This part holds one end of the axle at the tip of a crawler's track arm, and lets the axle shift 2 mm towards the arm's pivot so that the endless track can be fitted. From the wheel's mid-plane, the arm's plate lies between 26 and 32 mm, with a 30 mm bore and six M3 threads on a 40 mm circle; the bore's centre is 1 mm nearer the pivot than the axle's running position. The axle is 12 mm in diameter and ends at 20 mm with an M5 thread, and the wheel bearing's inner ring ends at 13 mm. A drop puts 550 N on this end. No clamping force may pass through the bearing; mud is everywhere, and 160 are needed a year.

An eccentric gives the 2 mm shift without a slot: the axle's bore stands 1 mm off the cap's seat, so half a turn moves the axle by 2 mm. Six screws at 60° fit in both positions.

The cap is turned from 6061 bar. Its eccentric spigot and bore are then milled in one set-up, so they share a centre.

- **Seat:** 29.97 mm in the plate's 30 mm bore, behind a 50 mm flange, 4 mm thick, with countersunk M3 holes.
- **Axle:** it enters a 12.03 mm bore and stops on its floor, 20 mm from the wheel's mid-plane. An M5 screw from outside clamps cap and axle together there.
- **Bearing:** the 15.5 mm spigot ends 13.3 mm from the mid-plane, 0.3 mm short of the ring, so the screw's force stays out of the balls.

With 550 N at its very end, the spigot sees at most 16 MPa, at the floor of the axle's bore.

CAD program (OpenSCAD, mm):

```openscad
// Tip cap.

$fn = 96;
eps = 0.01;

CLEARANCE_3 = 3.4;
CLEARANCE_5 = 5.5;
SUNK_HEAD = 2.24;               // ISO 10642, times the size
BEARING_6901 = [12, 24, 6];     // bore, outside, width
SLIP = 0.03;
END_PLAY = 0.3;
ROLLER_SPAN = 52;
PLATE = 6;
TIP_BEARING_Z = 7;
TIP_THROW = 1;      // the axle's bore stands so far off the seat: turned half round, the cap gives the track 4 of slack, 2 in each run
TIP_CAP_D = 50;
TIP_CAP_PCD = 40;
TIP_CAP_PILOT = 30;
TIP_AXLE_END = -20;

TIP_HUB_Z = TIP_BEARING_Z + BEARING_6901[2];
TIP_CAP_Z = -ROLLER_SPAN / 2 - PLATE - 4;
TIP_SCREW_Z = TIP_AXLE_END - 5;
TIP_SPIGOT_Z = TIP_AXLE_END - 1;
TIP_SPIGOT_END = -TIP_HUB_Z - END_PLAY;     // the screw clamps the cap on the axle's end, and the bearings stay free

HUB_D = 23;
HUB_BORE = 13.5;
SPIGOT_D = 15.5;
EDGE = 0.4;

// A round cutter, given as [radius, depth] from its mouth at z = 0 down.
module sink(section) {
    last = section[len(section) - 1];
    rotate_extrude()
        polygon(concat(
            [[0, -last[1]], [0, eps], [section[0][0], eps]],
            [for (s = section) [s[0], -s[1]]]
        ));
}

module drill(d, depth, mouth = 0) {
    sink(mouth > 0
        ? [[d / 2 + mouth, 0], [d / 2, mouth], [d / 2, depth]]
        : [[d / 2, 0], [d / 2, depth]]);
}

module countersink(size, clearance, depth) {
    head = SUNK_HEAD * size / 2;
    hole = clearance / 2;
    sink([[head, 0], [hole, head - hole], [hole, depth]]);
}

// Turned body: hub, flange, pilot and the shoulder below the spigot.
module tip_cap_blank() {
    start = TIP_CAP_Z - 1;
    flange_top = -ROLLER_SPAN / 2 - PLATE;
    pilot_top = -ROLLER_SPAN / 2 - 2;
    pilot_r = (TIP_CAP_PILOT - SLIP) / 2;
    shoulder_r = SPIGOT_D / 2 + 2 * TIP_THROW;
    rotate_extrude()
        polygon([
            [HUB_BORE / 2 + EDGE, start],
            [HUB_D / 2 - EDGE, start],
            [HUB_D / 2, start + EDGE],
            [HUB_D / 2, TIP_CAP_Z],
            [TIP_CAP_D / 2, TIP_CAP_Z],
            [TIP_CAP_D / 2, flange_top],
            [pilot_r, flange_top],
            [pilot_r, pilot_top],
            [shoulder_r, pilot_top],
            [shoulder_r, TIP_SPIGOT_Z],
            [0, TIP_SPIGOT_Z],
            [0, TIP_SCREW_Z],
            [HUB_BORE / 2, TIP_SCREW_Z],
            [HUB_BORE / 2, start + EDGE]
        ]);
}

// About its seat in the plate; the spigot that holds the axle stands off it by the throw.
module tip_cap() {
    difference() {
        union() {
            tip_cap_blank();
            translate([TIP_THROW, 0, TIP_SPIGOT_Z - 1])
                cylinder(d = SPIGOT_D, h = TIP_SPIGOT_END - TIP_SPIGOT_Z + 1);
        }
        // axle seat
        translate([TIP_THROW, 0, TIP_SPIGOT_END])
            drill(BEARING_6901[0] + SLIP, TIP_SPIGOT_END - TIP_AXLE_END, 0.4);
        // axle screw
        translate([TIP_THROW, 0, TIP_AXLE_END])
            drill(CLEARANCE_5, TIP_AXLE_END - TIP_SCREW_Z + eps);
        // plate screws
        for (k = [0:5])
            rotate([0, 0, 60 * k])
                translate([TIP_CAP_PCD / 2, 0, TIP_CAP_Z])
                    rotate([180, 0, 0])
                        countersink(3, CLEARANCE_3, 4 + eps);
    }
}

tip_cap();
```
